- Oval metal shade for a reading lamp. It throws light down on a page and hides the bulb from the side.
- Opening at the bottom at least 380 x 200 mm; outside within 500 x 270 mm.
- Datum: the bottom rim, on the bulb's axis. The bulb is 60 mm across, stands upright and reaches from 6 to 114 mm up. It gives off 8 W, and its heat must get out.
- Four 4 mm wires carry the shade by its inner wall, at 45° to the long axis.
- A 2 mm brass wire, a separate part, is soldered all round inside the rim and another inside the top edge. They stiffen and blunt the edges.
- It hangs 405 mm out on an arm, where mass tips the lamp: 0.6 kg at most.
- Handled with up to 10 N when it is turned.
- Antique brass outside.
- 400 a year; no press tools.

An oval can't be spun on a plain lathe, and press tools are ruled out, so the shade must come from flat sheet. That sets its form. The rim is 440 x 240 mm and the top exactly half that, so every surface line runs to one point 260 mm above the rim and the wall unrolls flat. One laser-cut blank is rolled at its two ends. The single seam, in the middle of a long side, is brazed and dressed.

At 130 mm high it stands 16 mm above the bulb. The open top lets the heat rise out.

The wall's area is about 0.133 m². In 0.46 mm brass C260 that weighs 0.52 kg; 0.6 mm sheet would come to 0.68 kg and miss the limit. The two edge wires add 0.05 kg, which makes 0.57 kg. Sheet this thin needs them: until they are on, its edges are sharp and limp, so wear gloves. The inside is painted white as a reflector.

CAD program (CadQuery, mm):

```python
"""Shade."""

import cadquery as cq

SHADE_L, SHADE_W, SHADE_H, SHADE_TOP = 440, 240, 130, 0.5  # the top is half the size of the rim
SHADE_T, SEAM_GAP = 0.46, 0.1  # light, so that the lamp stands on a slope; butt seam at the back

form = (
    cq.Workplane("XY")
    .slot2D(SHADE_L, SHADE_W)
    .workplane(offset=SHADE_H)
    .slot2D(SHADE_L * SHADE_TOP, SHADE_W * SHADE_TOP)
    .loft(ruled=True)
)

shade = cq.Workplane("XY")
for side in form.faces("not |Z").vals():
    wall = side.thicken(-SHADE_T)
    shade = shade.union(cq.Workplane(obj=cq.Solid.makeSolid(wall.Shells()[0])))

seam = cq.Workplane("XY").box(SEAM_GAP, SHADE_W, 3 * SHADE_H).translate((0, -SHADE_W / 2, 0))
shade = shade.cut(seam)

result = shade
```
